This piston pushes one jaw of an air gripper through a pin in its side. Measure from the pin's axis.
- Bore: 12.7, honed; 6.9 bar on either end, 87 N.
- Pin: 3.175, entering square to the bore and ending 0.85 short of its axis. It is pressed into the jaw and must not be able to work out. Bore and jaw guide may be 0.05 out of line.
- The pin runs in a slot through the bore wall that reaches up to 14.5 to either side of it over the 12.7 stroke. No seal may reach the slot.
- Seals: O-rings 10.8 x 1. Guide rings: split PTFE, 4 wide, 1 thick.
- Opening stop: a flat plug, met 17.4 outward of the pin. Inward there is 17 of room.
- A fitter must set depth and angle, and pull the piston out, from its outer end.
- Quantity: 2,000 a year.

Turned from 6061-T6 in one chucking, cross-drilled in a jig and anodised. The body is 12.5 across, 0.1 mm off the bore all round, so only the rings and seals touch. The seal grooves begin 15.1 from the pin, 0.6 beyond the slot's reach, which leads to a length of 33.8.

The pin pushes off the axis, so the guide rings sit far apart, at 12.1 to each side. Its hole is 3.3, loose enough for the misalignment, and blind at 6 deep, so the pin cannot leave the jaw. A 5.5 mm pad, 0.5 high, meets the plug and keeps the end face open to the closing air. An M3 thread through the pad and a 1.5 peg hole beside it take the fitter's rod. Between pin hole and guide rings the piston is waisted to 8 mm.

The part in build123d (millimetres):

```python
"""Piston. Axis Z, origin on the pin hole; the pad on the +Z end is the opening stop."""

import math
from build123d import *

STROKE = 12.7  # of each jaw
M3 = (3, 0.5, 2.5)
PIN_SLOT_W, PIN_SLOT_OVER = 3.4, 0.1  # longer than the stroke at each end, so that it is no stop
BORE_D = 12.7
HOLE_LEAD = 0.3  # chamfer at a hole's mouth
DRILL_POINT, JIG_DRILL_POINT = 140, 118
PIN_SLIP_D = 3.3  # loose in the piston, so that bore and jaw guide need not be in line
PISTON_D, PISTON_L, PISTON_EDGE = BORE_D - 0.2, 33.8, 0.2  # only its guide rings and seals touch the bore
PISTON_PAD_D, PISTON_PAD = 5.5, 0.5
PISTON_HOLE_DEPTH, PISTON_HOLE_LEAD = 6, 0.6  # blind, so that the pin cannot leave its jaw
PISTON_WAIST_D, PISTON_WAIST = 8, (3.5, 9)
PULL_THREAD, PULL_DEPTH = 4.5, 5.5  # M3 in the outer end, for the rod that sets its depth and pulls it out
CLOCK_D, CLOCK_R, CLOCK_DEPTH = 1.5, 3.8, 2.5  # takes that rod's peg, which turns the pin's hole to the slot
SEAL_GROOVE_D, SEAL_GROOVE_W = 10.9, 1.3
SEAL_MARGIN = 0.6  # from a groove to the pin's slot at the end of the stroke
BAND_BORE = 10.66
BAND_W = 4
BAND_X = 12.1
BAND_GROOVE_W = BAND_W + 0.2
PIN_SLOT_L = STROKE + 2 * PIN_SLOT_OVER + PIN_SLOT_W
SEAL_X = (PIN_SLOT_L + STROKE + SEAL_GROOVE_W) / 2 + SEAL_MARGIN
ON_BASE = (Align.CENTER, Align.CENTER, Align.MIN)


def point_length(d, angle=DRILL_POINT):
    """Length of a drill's point."""
    return d / 2 / math.tan(math.radians(angle / 2))


def drilled_profile(d, depth, lead=0):
    """Half section (radius, depth) of a hole drilled in the jig."""
    mouth = [(d / 2 + lead, 0), (d / 2, lead)] if lead else [(d / 2, 0)]
    return [(0, 0), *mouth, (d / 2, depth), (0, depth + point_length(d, JIG_DRILL_POINT))]


def tapped_profile(thread, thread_depth, depth, lead=HOLE_LEAD, pointed=True):
    """Half section (radius, depth) of a blind tapped hole."""
    r, core = thread[0] / 2, thread[2] / 2
    return [(0, 0), (r + lead, 0), (r, lead), (r, thread_depth), (core, thread_depth), (core, depth),
            (0, depth + pointed * point_length(2 * core))]


def turned(profile):
    """A solid of revolution about Z from its half section (radius, z)."""
    with BuildPart(mode=Mode.PRIVATE) as solid:
        with BuildSketch(Plane.XZ):
            Polygon(*profile, align=None)
        revolve(axis=Axis.Z)
    return solid.part


def into(at, way):
    """The place of a hole that starts at a point and runs that way."""
    return Plane(origin=at, z_dir=way).location


pin_hole = turned(drilled_profile(PIN_SLIP_D, PISTON_HOLE_DEPTH, PISTON_HOLE_LEAD))
pull_hole = turned(tapped_profile(M3, PULL_THREAD, PULL_DEPTH))
clock_hole = turned(drilled_profile(CLOCK_D, CLOCK_DEPTH))
waist = (PISTON_WAIST_D, sum(PISTON_WAIST) / 2, PISTON_WAIST[1] - PISTON_WAIST[0])
with BuildPart() as piston:
    Cylinder(PISTON_D / 2, PISTON_L)
    chamfer(piston.edges().filter_by(GeomType.CIRCLE), PISTON_EDGE)
    with Locations((0, 0, PISTON_L / 2)):
        Cylinder(PISTON_PAD_D / 2, PISTON_PAD, align=ON_BASE)
    with BuildSketch(Plane.XZ):
        for size, at, width in ((SEAL_GROOVE_D, SEAL_X, SEAL_GROOVE_W), (BAND_BORE, BAND_X, BAND_GROOVE_W), waist):
            with Locations((size / 2, -at), (size / 2, at)):
                Rectangle(PISTON_D, width, align=(Align.MIN, Align.CENTER))
    revolve(axis=Axis.Z, mode=Mode.SUBTRACT)
    with Locations(into((0, -PISTON_D / 2, 0), (0, 1, 0))):
        add(pin_hole, mode=Mode.SUBTRACT)
    with Locations(into((0, 0, PISTON_L / 2 + PISTON_PAD), (0, 0, -1))):
        add(pull_hole, mode=Mode.SUBTRACT)
    with Locations(into((0, -CLOCK_R, PISTON_L / 2), (0, 0, -1))):
        add(clock_hole, mode=Mode.SUBTRACT)

result = piston.part
```
